The last piece of a palletizing robot joins the turning drive to whatever tool the user fits. Datum: the drive's output face, with the tool below it.

- Output: a disc of 200 mm with nine M12 threads on a 156 mm circle. On the same circle, midway between two threads and in line with the tool's dowel, an 8 mm hole takes a pin that sets the flange's angle. The drive's fixed case lies 3 mm behind its face.
- Tool face 35 mm from the datum, to ISO 9409-1-200-6-M12: six M12 on a 200 mm circle, one 12 mm dowel on it, and a 125 mm centring recess.
- Cables need a clear bore of 60 mm. Their tube has an 80 mm collar, 5 mm high, which is held at the datum.
- An oil drain on the 156 mm circle, at 40° anticlockwise from the dowel as seen from the tool, must stay reachable.
- A sprung pin finds the zero position on the rim, 13 mm below the datum and 90° clockwise from the dowel as seen from the tool.
- Torque 3.2 kNm; pull 25 kN in a crash.
- 200 a year.

Nearly every surface is round about one axis, so this is a turned part, 250 mm across. C45 holds threads that users will tighten many times; aluminium would wear.

A lip 2 mm high centres the flange on the 200 mm disc and still leaves 1 mm to the fixed case. The bore is 60 mm, opened to 80 mm over 5 mm for the tube's collar. On the tool side the 125 mm recess is 8 mm deep.

The nine M12 screws go in from the tool side, in counterbores 14 mm deep that leave 21 mm of steel under the heads. They sit inside the tool's bolt circle, so a tool covers them without touching.

A 12 mm hole leads to the oil drain, and a small notch in the rim takes the zeroing pin. The flange is turned in two chuckings, so both centring diameters have to be set true to each other.

The part in FreeCAD (millimetres):

```python
"""Tool flange, drawn upside down: Z = 0 is the drive's output face, and Z points toward the tool."""

import math

import FreeCAD as App
import Part
from FreeCAD import Vector

WRIST_DROP = 290
HAND = {"hub": 100, "face": 35, "hub_screws": (9, 12, 78)}
HAND_FACE = -220
FLANGE_NOTCH = 13
NOTCH = (6, 0.2)
HAND_DOWEL = (8, 20)
PITCH = {12: 1.75}


def polar(r, angle):
    return r * math.cos(math.radians(angle)), r * math.sin(math.radians(angle))


def circle_of(z, count, r, start=0.5):
    return [Vector(*polar(r, 360 * (k + start) / count), z) for k in range(count)]


def turned(*corners):
    """Revolves the corners (r, z) about Z."""
    points = [Vector(r, 0, z) for r, z in corners]
    face = Part.Face(Part.makePolygon(points + points[:1]))
    return face.revolve(Vector(0, 0, 0), Vector(0, 0, 1), 360)


def notch(at):
    d, deep = NOTCH
    cutter = turned((0, 1), (d / 2, 1), (d / 2, -deep), (0, -deep - 0.3 * d))
    cutter.Placement = at
    return cutter


def sunk_hole(d, deep, head_d, head_deep):
    return turned((0, 0), (head_d / 2, 0), (head_d / 2, -head_deep), (d / 2, -head_deep), (d / 2, -deep), (0, -deep))


def tapped_hole(d, deep):
    r = d / 2
    core, drilled = r - PITCH[d] / 2, deep + 3 * PITCH[d]
    return turned((0, 0), (r, 0), (r, -deep), (core, -deep), (core, -drilled), (0, -drilled - 0.6 * core))


TOOL_D, TOOL_CIRCLE, TOOL_H = 250, 100, WRIST_DROP + HAND_FACE - HAND["face"]  # tool face to ISO 9409-1-200-6-M12
TOOL_SCREWS, TOOL_DOWEL = circle_of(TOOL_H, 6, TOOL_CIRCLE), Vector(TOOL_CIRCLE, 0, -5)
TOOL_NOTCH = App.Placement(Vector(0, -TOOL_D / 2, FLANGE_NOTCH), App.Rotation(Vector(1, 0, 0), 90))
HUB_COUNT, _, HUB_CIRCLE = HAND["hub_screws"]
HAND_DRAIN = Vector(*polar(HUB_CIRCLE, 40), -1)


def plain(d, z0, z1, edge=1):
    """A cylinder with chamfered ends; a negative edge opens a bore."""
    return [(d / 2 - edge, z0), (d / 2, z0 + abs(edge)), (d / 2, z1 - abs(edge)), (d / 2 - edge, z1)]


outside = plain(TOOL_D, -2, TOOL_H, 2)
bore = [
    (HAND["hub"] + 0.5, -2), (HAND["hub"], -1.5), (HAND["hub"], 0),
    (40, 0), (40, 5), (30, 5), (30, TOOL_H - 8),
    (62.5, TOOL_H - 8), (62.5, TOOL_H - 1), (63.5, TOOL_H),
]
flange = turned(*outside, *bore[::-1])

hub_screw = sunk_hole(13.5, TOOL_H, 20, 14)
tool_screw = tapped_hole(12, 23)
holes = [hub_screw.translated(at) for at in circle_of(TOOL_H, HUB_COUNT, HUB_CIRCLE)]
holes += [tool_screw.translated(at) for at in TOOL_SCREWS]
holes.append(Part.makeCylinder(12 / 2, TOOL_H + 5, TOOL_DOWEL))
holes.append(Part.makeCylinder(12 / 2, TOOL_H + 1, HAND_DRAIN))
holes.append(Part.makeCylinder(HAND_DOWEL[0] / 2, HAND_DOWEL[1] / 2 + 2, Vector(HUB_CIRCLE, 0, 0)))
for hole in holes:
    flange = flange.cut(hole)

flange = flange.cut(notch(TOOL_NOTCH))

result = flange.removeSplitter()
Part.show(result)
```
